- Closes the rear of a mobile robot's sheet-metal body.
- Datum: centreline and ground, seen from outside.
- Body: 404 mm wide, underside at 95 mm, deck's underside at 366 mm; lower corners bent to 8.4 mm outside radius.
- M4 threads behind: ±40 and ±120 at height 348; ±185.9 at 153, 232 and 311; ±110 at 111. M8 bumper screws: ±172 at 111.
- Posts' inner faces: ±173.
- Battery: slides out rearward; 210 x 100 mm, from 160 left to 50 right, underside at 224.
- Fuses: reached by hand, from 72 to 172 right, above 224.
- A separate door covers both, held at ±185.9, heights 232 and 311. The battery pushes on it with 44 N (12 kg, starting at 2 m/s² up a 10° ramp).
- Network socket: 22 mm stud, 105 right, height 170.
- Air out: 15 m³/h.
- Indoors, dusty. 30 yearly.

This is a flat plate with many openings, so it is laser-cut from 5052 sheet and powder-coated; there is nothing to bend. It is 3.18 mm (1/8 in) thick; 3.42 mm would be a steel gauge, in which 5052 isn't stocked.

One opening serves battery and fuses: 336 x 109 mm, from 222 to 331 mm high. It leaves 2 mm under the battery and 7 mm over it. Its sides stop 5 mm short of the posts, so the panel lies flat on them and the door's screws pass through it into their threads. Above it a 35 mm strip remains for the upper row of screws.

Below the opening, six slots of 100 x 5 mm let the air out. Their 30 cm² pass 15 m³/h at 1.4 m/s. The socket has a 22.3 mm hole beside them. The lower corners follow the body's bends.

The part in build123d (millimetres):

```python
"""Tail panel. y counts from the centreline and z from the ground; its outside faces -x, so right is -y."""

import math
from collections import defaultdict, namedtuple
from build123d import *

X = Vector(1, 0, 0)
DOWN = (Align.CENTER, Align.CENTER, Align.MAX)
SIDES = (-1, 1)
TRIPOD = 6.35  # 1/4-20 UNC, ISO 1222
PITCH = {2.5: 0.45, 3: 0.5, 4: 0.7, 5: 0.8, 6: 1, 8: 1.25, TRIPOD: 1.27}  # ISO 261 coarse
CLEAR = {2.5: 2.9, 3: 3.4, 4: 4.5, 5: 5.5, 6: 6.6, 8: 9, TRIPOD: 6.8}  # ISO 273 medium
Bore = namedtuple("Bore", "at along d depth tap blind sink ream", defaults=(False, False, 0, False))


def frame(origin, z_dir, x_dir=None):
    return Location(Plane(origin, x_dir=x_dir, z_dir=z_dir))


def plain(points, along, d, depth):
    return [Bore(Vector(p), along, d, depth) for p in points]


def clear(points, along, m, depth):
    return plain(points, along, CLEAR[m], depth)


def drill(holes):
    """Cuts a table of holes into the part being built."""
    alike = defaultdict(list)
    for h in holes:
        alike[h[2:]].append(frame(h.at, -h.along))
    for (d, depth, _, blind, sink, _), places in alike.items():
        with Locations(*places):
            Cylinder(d / 2, depth, align=DOWN, mode=Mode.SUBTRACT)
            if blind:
                Cylinder((d - PITCH[d]) / 2, depth + 3 * PITCH[d], align=DOWN, mode=Mode.SUBTRACT)
            if sink:
                Cone(d / 2, sink / 2, (sink - d) / 2, align=DOWN, mode=Mode.SUBTRACT)


def outline(points):
    """A flat face through corners (u, v), or (u, v, radius) where the corner is rounded."""
    corners, spans = [Vector(*p[:2]) for p in points], []
    for k, p in enumerate(points):
        here = corners[k]
        if len(p) < 3 or not p[2]:
            spans.append((here,))
            continue
        a, b = (corners[k - 1] - here).normalized(), (corners[(k + 1) % len(points)] - here).normalized()
        half = math.radians(a.get_angle(b)) / 2
        back = p[2] / math.tan(half)
        spans.append((here + a * back, here + (a + b).normalized() * (p[2] / math.sin(half) - p[2]), here + b * back))
    edges = []
    for span, following in zip(spans, spans[1:] + spans[:1]):
        if len(span) == 3:
            edges.append(Edge.make_three_point_arc(*span))
        if (following[0] - span[-1]).length > 1e-6:
            edges.append(Edge.make_line(span[-1], following[0]))
    return Face(Wire(edges))


def prism(points, start, end, plane=Plane.XY, mode=Mode.ADD):
    """Extrudes an outline drawn on a plane, between two heights above it."""
    extrude(plane.offset(start) * outline(points), end - start, dir=plane.z_dir, mode=mode)


def oblong(u0, u1, v0, v1, r=0):
    return [(u0, v0, r), (u1, v0, r), (u1, v1, r), (u0, v1, r)]


TUB_X = 336
TUB_Y = 202
TUB_FLOOR = 95
TUB_T = 3.42  # the body's wall
PANEL_T = 3.18  # 1/8 in sheet; its inside lies on the frame, at TUB_END
TUB_BEND = 5
DECK_TOP = 371
DECK_T = 4.76
TUB_TOP, TUB_END, TUB_IN, FLOOR_TOP = DECK_TOP - DECK_T, TUB_X - TUB_T, TUB_Y - TUB_T, TUB_FLOOR + TUB_T
BAR = 25.4
POST_Y = TUB_IN - BAR / 2
SILL_Z = FLOOR_TOP + BAR / 2
POST_FRONT = (153, 232, 311)
HEAD_ROW = [(y, 348) for y in (-120, -40, 40, 120)]
STAY_Y = 172
SHELF_BOLT_Y = 110
BAY_Y = 168
BAY_LOW = 222
BAY_HIGH = 331
SERVICE_Y = 105
SERVICE_Z = 170


def on_nose(points):
    return [(-TUB_X, y, z) for y, z in points]


PANEL_ROW = HEAD_ROW + [(s * POST_Y, z) for s in SIDES for z in POST_FRONT]
SHELF_ROW = [(s * SHELF_BOLT_Y, SILL_Z) for s in SIDES]


def end_panel():
    """The plate, and the holes for the frame's and the bumper's screws."""
    prism([(-TUB_Y, TUB_FLOOR, TUB_BEND + TUB_T), (TUB_Y, TUB_FLOOR, TUB_BEND + TUB_T), (TUB_Y, TUB_TOP, 1), (-TUB_Y, TUB_TOP, 1)], -TUB_END - PANEL_T, -TUB_END, Plane.YZ)
    drill(clear(on_nose(PANEL_ROW + SHELF_ROW), X, 4, TUB_T) + clear(on_nose([(s * STAY_Y, SILL_Z) for s in SIDES]), X, 8, TUB_T))


with BuildPart() as piece:
    end_panel()
    prism(oblong(-BAY_Y, BAY_Y, BAY_LOW, BAY_HIGH, 4), -TUB_X, -TUB_END, Plane.YZ, Mode.SUBTRACT)
    drill(plain(on_nose([(-SERVICE_Y, SERVICE_Z)]), X, 22.3, TUB_T))
    for k in range(6):  # air outlet
        prism(oblong(-50, 50, 140 + 12 * k, 145 + 12 * k, 2.5), -TUB_X, -TUB_END, Plane.YZ, Mode.SUBTRACT)

result = piece.part
```
